- Protects fourteen moving lines, 4 to 8 mm thick, where they bend upward into a steel tube in a robot's base.
- The lines twist by up to ±170° and slide a little at every cycle, three shifts a day. They are greased.
- Datum: the downward-facing seat round the tube's hole; up is positive.
- Hole above the seat: 50 mm. The steel tube's end is at +6 mm, with a 44 mm bore and a 1 mm chamfer.
- Seat: 90 mm across, with M4 threads 7.5 mm deep, 35 mm to either side.
- Free height below the seat: 15 mm.
- Plugs measuring 21 × 32 mm end-on pass through.
- Yearly number: 800.

The lines rub here millions of times, so the surface must be smooth and softer than steel. Acetal slides well and turns cleanly from bar; at 800 a year it needs no mould.

A 49.8 mm spigot reaches 5.5 mm up the hole and stops 0.5 mm short of the tube. Its 43 mm bore is 1 mm smaller than the tube's, so lines leaning on the wall meet plastic before the steel rim. The plug's 38 mm diagonal still passes.

Below, the mouth opens from 43 to 57 mm in two cones over 8 mm, to turn the lines in gradually. Left sharp, the edges where the cones meet the bore, each other and the flange's underside would turn by 22°, 38° and 30° and wear the lines, so all three are rounded to a radius of 5 mm. The bore's upper end has a 1 mm radius: it stands 0.5 mm proud of the tube's wall, and a chamfer would leave a 45° edge against the lines.

An 84 mm flange, 5 mm thick, holds the ring against the seat with two M4 screws. Wide washers spread their force on the plastic; they fit between the mouth and the rim. Flange, washers and heads take 10 mm of the free height.

CAD program (build123d, mm):

```python
"""Wear ring, where it sits in the robot's base: z points up from the base's mounting face, and the seat, the brief's datum, is at z = 68."""

import math
from collections import namedtuple
from build123d import *

AXIS = (0, 0)
Thread = namedtuple("Thread", "pitch core clear head key")
METRIC = {3: Thread(0.5, 2.5, 3.4, 5.5, 2.5), 4: Thread(0.7, 3.3, 4.5, 7, 3), 5: Thread(0.8, 4.2, 5.5, 8.5, 4), 6: Thread(1, 5, 6.6, 10, 5),
          8: Thread(1.25, 6.8, 9, 13, 6), 10: Thread(1.5, 8.5, 11, 16, 8), 12: Thread(1.75, 10.2, 13.5, 18, 10), 16: Thread(2, 14, 18, 24, 14)}
POINT = 0.5 / math.tan(math.radians(70))  # length of a 140 degree drill point, per mm of diameter


def polar(r, angle, centre=AXIS):
    return (centre[0] + r * math.cos(math.radians(angle)), centre[1] + r * math.sin(math.radians(angle)))


def circle_of(count, pcd, first=0, centre=AXIS):
    return [polar(pcd / 2, first + 360 * k / count, centre) for k in range(count)]


def oblong(u0, u1, v0, v1, r=0):
    return [(u0, v0, r), (u1, v0, r), (u1, v1, r), (u0, v1, r)]


def spot(side, at, level):
    """The point at `level` along the axis of `side`; `at` gives the other two coordinates in the order x, y, z."""
    k = "XYZ".index(side[-1])
    return Vector(*at[:k], level, *at[k:2])


def heading(side):
    return spot(side, AXIS, sign(side))


def sign(side):
    return -1 if side[0] == "-" else 1


def stand(side, at, level, spin=0):
    """A place whose z looks toward `side`."""
    return Plane(spot(side, at, level), (0, 1, 0) if side[-1] == "X" else (1, 0, 0), heading(side)).location * Rot(0, 0, spin)


def outline(axis, points, level):
    """A closed wire through (u, v) or (u, v, corner radius), square to `axis`."""
    places, runs = [spot(axis, p, level) for p in points], []
    for k, here in enumerate(places):
        r = points[k][2] if len(points[k]) > 2 else 0
        back, on = (places[k - 1] - here).normalized(), (places[(k + 1) % len(places)] - here).normalized()
        half = math.radians(back.get_angle(on)) / 2
        runs.append((here + back * (r / math.tan(half)), here + (back + on).normalized() * (r / math.sin(half) - r), here + on * (r / math.tan(half))) if r else (here,))
    edges = []
    for run, following in zip(runs, runs[1:] + runs[:1]):
        if len(run) > 1:
            edges.append(Edge.make_three_point_arc(*run))
        if (following[0] - run[-1]).length > 1e-6:
            edges.append(Edge.make_line(run[-1], following[0]))
    return Wire(edges)


def prism(axis, points, start, end, taper=0, edge=0):
    """The outline extruded from start to end; taper leans its walls in, edge rounds its far rim."""
    face, way = Face(outline(axis, points, start)), spot(axis, AXIS, end - start)
    face = face if face.normal_at().dot(way) > 0 else -face
    with BuildPart() as solid:
        extrude(face, amount=way.length, dir=way.normalized(), taper=taper)
        if edge:
            fillet(solid.faces().sort_by(Axis((0, 0, 0), way))[-1].edges(), edge)
    return solid.part


def block(x0, x1, y0, y1, z0, z1):
    return Solid.make_box(x1 - x0, y1 - y0, z1 - z0, Plane((x0, y0, z0)))


def chamfered(profile):
    """(diameter, z) points, where a third number breaks that corner at 45 degrees; if it is 0, a fourth is the corner's radius."""
    points = []
    for k, (d, z, *corner) in enumerate(profile):
        size, *radius = corner or [0]
        for other in (profile[k - 1], profile[(k + 1) % len(profile)]) if size else ():
            step = size / math.hypot((other[0] - d) / 2, other[1] - z)
            points.append((d + (other[0] - d) * step, z + (other[1] - z) * step))
        if not size:
            points.append((d, z, *radius))
    return points


def turned(profile, axis="Z", at=AXIS):
    """A body of revolution from (diameter, level, corner radius) points."""
    section = Face(outline("Y", [(d / 2, *rest) for d, *rest in profile], 0))
    return stand("+" + axis, at, 0) * Solid.revolve(section, 360, Axis.Z)


def less(*solids):
    add(list(solids), mode=Mode.SUBTRACT)


Bore = namedtuple("Bore", "name side at d top floor island lead cored turn", defaults=(0, 0, 0, None))
Flat = namedtuple("Flat", "name side box top floor r turn", defaults=(10, None))
Holes = namedtuple("Holes", "name side at d top depth kind turn", defaults=("drill", None))  # kind: drill, tap, ream, counterbore
Keyway = namedtuple("Keyway", "name width bore top floor")
Rim = namedtuple("Rim", "name side box top size turn", defaults=(0.4, None))  # a chamfer round a square face


def drill_depth(holes):
    """How deep the drill's full diameter goes: a tap and a reamer need room below them."""
    return holes.depth + {"tap": 3 * METRIC.get(holes.d, METRIC[3]).pitch, "ream": 1}.get(holes.kind, 0)


def keyway_top(bore, width):
    """DIN 6885: from the axis to the roof of the hub's keyway."""
    return bore / 2 + {3: 1.4, 6: 2.8}[width]


def cutters(cut):
    if isinstance(cut, Keyway):
        return [block(0, keyway_top(cut.bore, cut.width), -cut.width / 2, cut.width / 2, *sorted((cut.top, cut.floor)))]
    if isinstance(cut, Rim):
        rim, foot = oblong(*cut.box), cut.top - cut.size * sign(cut.side)
        solids = [prism(cut.side, rim, foot, cut.top) - prism(cut.side, rim, foot, cut.top, 45)]
    elif isinstance(cut, Flat):
        solids = [prism(cut.side, oblong(*cut.box, cut.r), cut.floor, cut.top)]
    elif isinstance(cut, Bore):
        high, c = abs(cut.top - cut.floor), cut.lead
        if cut.island:
            profile = [(cut.island, 0), (cut.d, 0), (cut.d, high), *([(cut.island - 2 * c, high), (cut.island, high - c)] if c else [(cut.island, high)])]
        else:
            profile = [(0, 0), (cut.d, 0), *([(cut.d, high - c), (cut.d + 2 * c, high)] if c else [(cut.d, high)]), (0, high)]
        solids = [stand(cut.side, cut.at, cut.floor) * turned(profile)]
    else:
        core, deep = METRIC[cut.d].core if cut.kind == "tap" else cut.d, drill_depth(cut)
        steps = [(cut.d, -cut.depth), (core, -cut.depth)] if cut.kind == "tap" else []
        tool = turned([(0, 0), (cut.d, 0), *steps, (core, -deep), (0, -deep - (cut.kind != "counterbore") * POINT * core)])
        solids = [stand(cut.side, at, cut.top) * tool for at in cut.at]
    return [cut.turn * solid for solid in solids] if cut.turn else solids


def machine(cuts):
    """Takes the features off the piece that is being built."""
    less(*[solid for cut in cuts for solid in cutters(cut)])


PRESSURE_ANGLE = math.radians(20)


def pitch_radius(teeth):
    return teeth.module * teeth.count / 2 / math.cos(math.radians(teeth.helix))


def face_angle(teeth):
    """The pressure angle as seen along the axis."""
    return math.atan(math.tan(PRESSURE_ANGLE) / math.cos(math.radians(teeth.helix)))


def helix_lead(teeth):
    return 2 * math.pi * pitch_radius(teeth) / math.tan(math.radians(teeth.helix))


def half_tooth(teeth, r):
    """The angle from a tooth's middle to its involute flank at radius r, in degrees."""
    angle = face_angle(teeth)
    slope = math.acos(min(1, pitch_radius(teeth) * math.cos(angle) / r))
    return math.degrees((math.pi - teeth.backlash / teeth.module) / (2 * teeth.count) + math.tan(angle) - angle - math.tan(slope) + slope)


def tooth_gaps(teeth):
    """What the hob takes off a blank; where the teeth start, one stands on +x."""
    m, n, pitch, width = teeth.module, teeth.count, pitch_radius(teeth), teeth.end - teeth.start
    root, tip = pitch - 1.25 * m, pitch + 1.1 * m
    foot = max(root, pitch * math.cos(face_angle(teeth)))
    edges = []
    for k in range(n):
        point = lambda r, hand, tooth=k: (*polar(r, 360 * tooth / n + hand * half_tooth(teeth, r)), teeth.start)
        for hand in (-1, 1):
            edges.append(Edge.make_three_point_arc(*[point(r, hand) for r in (foot, 0.6 * foot + 0.4 * tip, tip)]))
            if foot > root:
                edges.append(Edge.make_line(point(root, hand), point(foot, hand)))
        edges += [Edge.make_line(point(tip, -1), point(tip, 1)), Edge.make_line(point(root, 1), point(root, -1, k + 1))]
    gaps = Face(Wire.make_circle(tip + m, Plane.XY.offset(teeth.start)), [Wire(edges)])
    return Solid.extrude_linear_with_rotation(gaps, (0, 0, teeth.start), (0, 0, width), 360 * width / helix_lead(teeth)) if teeth.helix else Solid.extrude(gaps, (0, 0, width))


TUBE_SEAL = (50, 72, 8)
SUMP_Z = (66, 78)
TUBE_SEAT = 82
WEAR_RING_D, WEAR_RING_SEAT, WEAR_RING_UNDER, WEAR_RING_HOLES = 84, SUMP_Z[0] + 2, 63, circle_of(2, 70, 90)  # it leads the lines into the steel tube
Round = namedtuple("Round", "outside inside teeth cuts ground", defaults=((), (), ()))
TUBE_FOOT = TUBE_SEAT - 8
TUBE_BORE = 44
MOUTH_ROUND, TOP_ROUND = 5, 1  # radii of the edges that the lines rub over
WEAR_RING = Round([(WEAR_RING_D, WEAR_RING_UNDER, 1), (WEAR_RING_D, WEAR_RING_SEAT), (TUBE_SEAL[0] - 0.2, WEAR_RING_SEAT), (TUBE_SEAL[0] - 0.2, TUBE_FOOT - 0.5, 0.5)],
                  [(TUBE_BORE + 10, WEAR_RING_UNDER, 0, MOUTH_ROUND), (TUBE_BORE + 3, WEAR_RING_UNDER + 2, 0, MOUTH_ROUND), (TUBE_BORE - 1, WEAR_RING_UNDER + 7, 0, MOUTH_ROUND),
                   (TUBE_BORE - 1, TUBE_FOOT - 0.5, 0, TOP_ROUND)],
                  cuts=[Holes("Screw holes", "+Z", WEAR_RING_HOLES, METRIC[4].clear, WEAR_RING_SEAT, 6)])
piece = WEAR_RING

low, high = piece.outside[0][1], piece.outside[-1][1]
with BuildPart() as part:
    add(turned(chamfered([*piece.outside, *(piece.inside or [(0, low), (0, high)])[::-1]])))
    for teeth in piece.teeth:
        less(tooth_gaps(teeth))
    if piece.cuts:
        machine(piece.cuts)

result = part.part
```
